Each blower in a clean bench hangs from the deck on four rubber buffers, and each buffer needs an arm that reaches down to it.

Heights count from the deck's flat underside. The buffer's axis is horizontal and 117.8 mm below it. Its free end, 20 mm in diameter with an M6 thread, faces away from the blower and is 20 mm from the blower's side. Air enters through that side by a round inlet of 128 mm, whose edge comes within 18 mm of the nearest buffer axis, measured fore and aft. Keep the inlet free.

A blower weighs 4.5 kg, so each arm carries 11 N. The shaft lies parallel to the buffers, and imbalance shakes the blower up, down, fore and aft from 30 Hz. The buffers give 13 N/mm in those directions; the arm should add no softness there. When the bench is rolled, allow a sideways jolt of 44 N on the four arms. The outlet seal has 2 mm of play. With two blowers that is 2400 arms a year.

Weight hardly matters here; stiffness does. The arm is an angle of 3.04 mm DC01 steel, laser cut, bent once, welded under the deck and powder coated.

Its flat side faces the buffer, so the shaking pulls along the strip or bends it edgewise. Edgewise it gives about 3 x 210 000 x 6840 / 118³ = 2600 N/mm, 200 times the buffer's stiffness, and the rubber, not the arm, sets how the blower floats.

Sideways it bends flatwise, at about 27 N/mm. The jolt then bends the arms by 44 / (4 x 27) = 0.4 mm, within the seal's 2 mm. Arms of 1.21 mm sheet would give 1.7 N/mm and let the blower swing 6.5 mm.

The strip is 30 mm wide, so it ends 15 mm from the buffer's axis and 3 mm short of the air inlet. The 28 mm foot turns away from the blower, where there is room to weld it. The hole is 7 mm for an M6 bolt.

CAD program (build123d, mm):

```python
"""Hanger."""

from itertools import pairwise
from build123d import *

T, PLATE_T = 1.21, 3.04
SEAL_GAP = 7
BUFFER_Z = -112
HANGER_DROP = SEAL_GAP - T - BUFFER_Z
CLEAR = {3: 3.4, 4: 5, 6: 7}
RIGHT = Rot(0, 90, 0)


def folded(plane, corners, length, t=T):
    """A strip folded at each corner; the metal lies to the left of the line."""
    line = [Vector(c) for c in corners]
    left = [(b - a).normalized().rotate(Axis.Z, 90) for a, b in pairwise(line)]
    other = [c + (m + n) * t / (1 + m.dot(n)) for c, m, n in zip(line, left[:1] + left, left + left[-1:])]
    with BuildPart() as strip:
        with BuildSketch(plane) as section:
            Polygon(*line, *other[::-1], align=None)
            for a, b, (m, n) in zip(line[1:], other[1:], pairwise(left)):
                outside, inside = (a, b) if m.cross(n).Z > 0 else (b, a)
                fillet(section.vertices().sort_by_distance(outside)[0], 2 * t)
                fillet(section.vertices().sort_by_distance(inside)[0], t)
        extrude(amount=length / 2, both=True)
    return strip.part


def pierce(places, d):
    with Locations(*places):
        Cylinder(d / 2, 8, mode=Mode.SUBTRACT)


with BuildPart() as hanger:
    add(folded(Plane.XZ, [(28, 0), (0, 0), (0, -HANGER_DROP - 12)], 30, PLATE_T))
    pierce([Pos(0, 0, -HANGER_DROP) * RIGHT], CLEAR[6])

result = hanger.part
```
